- Job: hold the two plates of a drone's centre frame apart, near their edges.
- Plates: each 2 mm thick; their inner faces are 42 mm apart. Each has a 3.4 mm hole on the part's axis.
- Screws: M3 × 8 button heads, one from outside through each plate, set with medium thread lock against the vibration.
- Room: a side panel stands 7.5 mm from the axis.
- Load: at worst the full lift of all four rotors, 200 N, as push or pull along the axis.
- Environment: outdoors, inside a vented frame; constant vibration at about 60 Hz.
- Mass matters, since the craft flies.
- Number: 800 a year.

This is a plain post, so it is turned from 6061 bar and anodised. Its length is the plates' distance, 42 mm.

The diameter follows from the thread. At 6 mm, 1.5 mm of metal stays round an M3 thread, and the panel is still 4.5 mm away. The weakest section is the threaded end: 200 N on 21 mm² gives 9 MPa, so a thicker post would only add mass.

Each end is tapped 8 mm deep. An M3 × 8 screw reaches 6 mm past its plate, two thread diameters, and can't bottom before it clamps. The two blind holes leave the middle solid. Both rims have a 0.3 mm chamfer, so that no burr keeps the ends from lying flat on the plates.

CAD program (CadQuery, mm):

```python
"""Frame standoff."""

import cadquery as cq

PITCH = {2.5: 0.45, 3: 0.5, 4: 0.7, 5: 0.8, 6: 1.0}
TAP_DRILL = {2.5: 2.05, 3: 2.5, 4: 3.3, 5: 4.2, 6: 5.0}
FRAME_GAP = 42
STANDOFF_D = 6
THREAD_DEPTH = 8


def tap(body, face, m, depth):
    """A blind thread, and its core hole three pitches deeper."""
    return (
        body.faces(face)
        .workplane()
        .cboreHole(TAP_DRILL[m], m, depth, depth + 3 * PITCH[m])
    )


d = STANDOFF_D
length = FRAME_GAP
m = 3

post = cq.Workplane("XY").circle(d / 2).extrude(length).edges("%CIRCLE").chamfer(0.3)
for face in (">Z", "<Z"):
    post = tap(post, face, m, THREAD_DEPTH + m - 3)

result = post
```
